- It ties the top of a pass box together, leaves a way in for the fitter, and passes the hoist's pull to the corner posts.
- Datum: cabinet centre, top face at 1100 mm.
- Side walls: inner faces at 303.8 left and right. The cabinet is 650 deep.
- Hollow posts, 40 wide and 35 deep, stand in the corners. Between them, front and rear panels fill the outer 35 mm of depth.
- Lid: its gasket lies on the top face, from 518 to 564 square. Twenty M4 screws hold it, 108 apart on a 540 square.
- Hoisting: M8 eye bolts at 284 across and 306 along, in tapped pads below the face. With 110 kg hung on only two of them, each takes 540 N.
- The wall may close over the top, 10 mm above the datum. Air inside is under suction.
- One per cabinet, 600 cabinets a year.

I make this a tray in 1.2 mm 304, laser cut and bent twice. The two flanges, 20 deep, point down along the side walls, so the face stays flush and the seams are easy to reach.

The opening is 508 square with 5 mm corners. That is as large as the lid's seal allows with a margin: the gasket begins 5 mm outside its edge. The rim left is 36 wide at front and rear and about 50 at the sides.

At each corner an ear runs on into the hollow post. The eye bolts pull there, directly above the post, and not on the rim round the opening. Each ear has a plain 9 mm hole; the thread is in the pad beneath, which the 540 N presses up against the sheet.

The lid's screws are undone rarely but need real threads, which 1.2 mm cannot give in M4. Twenty holes of 5.4 take clinch nuts from below, so nothing stands up into the gasket.

CAD program (build123d, mm):

```python
"""Top frame."""

from build123d import *

WIDTH = 610
DEPTH = 650
T = 1.2  # cabinet sheet, bent at an inside radius of one thickness
POST = 40
RECESS = 35
FLANGE = 20
DOORWAY_W = WIDTH - 2 * POST
OPENING_R = 5
LID_SCREWS = 540
LID_OPENING = 508
LID_ROW = 6
LIFT_PITCH = (568, 612)
LIFT_THREAD = 8
CLEAR = {3: 3.4, 4: 4.5, 5: 5.5, 6: 6.6, 8: 9}
CLINCH = {3: (4.2, 6.3, 1.5), 4: (5.4, 7.9, 2), 5: (6.4, 8.7, 2)}  # hole, body, height
Z = Vector(0, 0, 1)
BOTH = (-1, 1)


def corners(w, h, about=(0, 0)):
    return [(about[0] + i * w / 2, about[1] + j * h / 2) for j in BOTH for i in BOTH]


def border(w, h, across, up):
    """Evenly spaced points round a rectangle, so many to a side with the corners."""
    return [(w * (i / (across - 1) - 0.5), h * (j / (up - 1) - 0.5)) for j in range(up) for i in range(across) if i in (0, across - 1) or j in (0, up - 1)]


LID_HOLES = border(LID_SCREWS, LID_SCREWS, LID_ROW, LID_ROW)


def folded(points, t=T, r=None):
    """Section of a bent sheet: one face runs through the points, the metal lies to its left, r is the inside radius."""
    r = r or t
    face = [Vector(*p) for p in points]
    normals = [Z.cross(b - a).normalized() for a, b in zip(face, face[1:])]
    mitres = [normals[0], *((m + n) / (1 + m.dot(n)) for m, n in zip(normals, normals[1:])), normals[-1]]
    back = [p + m * t for p, m in zip(face, mitres)]
    with BuildSketch() as sheet:
        Polygon(*face, *back[::-1], align=None)
        for k in range(1, len(face) - 1):
            outside, inside = (face[k], back[k]) if normals[k - 1].cross(normals[k]).Z > 0 else (back[k], face[k])
            fillet(sheet.vertices().sort_by_distance(inside)[0], r)
            fillet(sheet.vertices().sort_by_distance(outside)[0], r + t)
    return sheet.sketch


def channel(w, leg, lip=0, t=T, r=None):
    """Channel section with its back on y = 0 and its legs toward -y; lips turn inward."""
    points = [(w / 2, -leg), (w / 2, 0), (-w / 2, 0), (-w / 2, -leg)]
    if lip:
        points = [(w / 2 - lip, -leg), *points, (lip - w / 2, -leg)]
    return folded(points, t, r)


def end_tray():
    """Tray between the sides, with an ear in each post; its face lies on z = 0 and its flanges point to -z."""
    with BuildPart() as tray:
        extrude(Plane.XZ * channel(WIDTH - 2 * T, FLANGE), DEPTH / 2 - T, both=True)
        with BuildSketch():
            with Locations((0, DEPTH / 2), (0, -DEPTH / 2)):
                Rectangle(DOORWAY_W + 2 * T, 2 * RECESS)
                Rectangle(DOORWAY_W + 4 * T, 4 * T)
            with Locations(*corners(WIDTH, DEPTH)):
                Rectangle(6 * T, 4 * T)
        extrude(amount=-FLANGE, mode=Mode.SUBTRACT)
    return tray.part


with BuildPart() as top:
    add(end_tray())
    with BuildSketch():
        RectangleRounded(LID_OPENING, LID_OPENING, OPENING_R)
        with Locations(*LID_HOLES):
            Circle(CLINCH[4][0] / 2)
        with Locations(*corners(*LIFT_PITCH)):
            Circle(CLEAR[LIFT_THREAD] / 2)
    extrude(amount=-T, mode=Mode.SUBTRACT)

result = top.part
```
